The front idler of a rubber track turns on a fixed shaft, which is to be designed here. From the idler's middle plane, two plain bushes of 35 mm bore cover 5.5 to 35.5 mm on each side, and the arms of a yoke hold the shaft from 48 to 68 mm, each with an M10 set screw that keeps it from turning. A guide cap is clamped on each end by an M16 bolt and must not pinch the arms. The bushes run in oil, which has to be filled in after assembly, with seals outboard of them. When a stone jams in the track, the idler is pushed with 33.3 kN; mud surrounds it all. Two per machine make 200 a year.

With 16.7 kN at each arm, 37.5 mm from the bush's middle, the shaft bends with 624 N m. At 35 mm diameter that is 148 MPa, and the bushes see 16 MPa.

I turn it from C45, induction harden it to 52 HRC and grind it, because bushes and seal lips run on the same surface. It is 137 mm long, 0.5 mm proud of each arm, so the caps seat on the shaft and leave the arms free. Both ends are tapped M16, 30 mm deep.

Oil goes in through one of these threads: a 6 mm way runs from it to the middle, where a 4 mm cross hole opens between the bushes. The cap's bolt, set in sealant, then closes it. The cross hole raises the stress about threefold if it faces the pull, so the fitter should turn it at right angles before locking the shaft. By then the idler hides the hole, and plain ends wouldn't show which way it points. So the end face where the oil goes in has a drilled spot, 2 mm wide and 1 mm deep, 12 mm from the centre and in line with the hole.

The model, in FreeCAD:

```python
"""Idler shaft."""

import math
import FreeCAD as App
import Part
from FreeCAD import Vector

SLIP = 0.04
PITCHES = {5: 0.8, 6: 1, 10: 1.5, 12: 1.75, 14: 1.5, 16: 2, 20: 2.5}
BUSH_D = 35
YOKE_IN = 48
ARM_T = 20
YOKE_OUT = YOKE_IN + ARM_T
AXLE_HALF, AXLE_M, OIL_D = YOKE_OUT + 0.5, 16, 6  # the caps seat on the shaft, not on the arms


def tan(degrees):
    return math.tan(math.radians(degrees))


def drilled_hole(radius, deep):
    """A blind hole that enters at z = 0, with its drill's point below the depth."""
    point = radius * tan(20)
    bore = Part.makeCylinder(radius, deep, Vector(0, 0, -deep))
    return bore.fuse(Part.makeCone(0, radius, point, Vector(0, 0, -deep - point)))


def tapped_hole(m, deep):
    """A blind thread that enters at z = 0, with its drill's run-out and point."""
    core, drilled = (m - PITCHES[m]) / 2, deep + 3 * PITCHES[m]
    thread = Part.makeCylinder(m / 2, deep, Vector(0, 0, -deep))
    return thread.fuse(drilled_hole(core, drilled)).removeSplitter()


AXLE_TAP = 30
MARK_D, MARK_DEEP, MARK_R = 2, 1, 12  # a drilled spot between thread and chamfer

shaft = Part.makeCylinder((BUSH_D - SLIP) / 2, 2 * AXLE_HALF, Vector(0, 0, -AXLE_HALF))  # f7, in the bushes
shaft = shaft.makeChamfer(1.5, [e for e in shaft.Edges if isinstance(e.Curve, Part.Circle)])
for flip in (0, 180):
    tap = tapped_hole(AXLE_M, AXLE_TAP).translated(Vector(0, 0, AXLE_HALF))
    shaft = shaft.cut(tap.rotated(Vector(0, 0, 0), Vector(1, 0, 0), flip))
# oil is filled through one bolt hole into the room between the bushes; the bolt, set with thread sealant, shuts it
shaft = shaft.cut(drilled_hole(OIL_D / 2, AXLE_HALF + 4).translated(Vector(0, 0, AXLE_HALF)))
shaft = shaft.cut(Part.makeCylinder(2, BUSH_D, Vector(-BUSH_D / 2, 0, 0), Vector(1, 0, 0)))
# in line with the cross hole, which the fitter turns at right angles to the pull
shaft = shaft.cut(Part.makeCylinder(MARK_D / 2, 2 * MARK_DEEP, Vector(MARK_R, 0, AXLE_HALF - MARK_DEEP)))

result = shaft.removeSplitter()
Part.show(result)
```
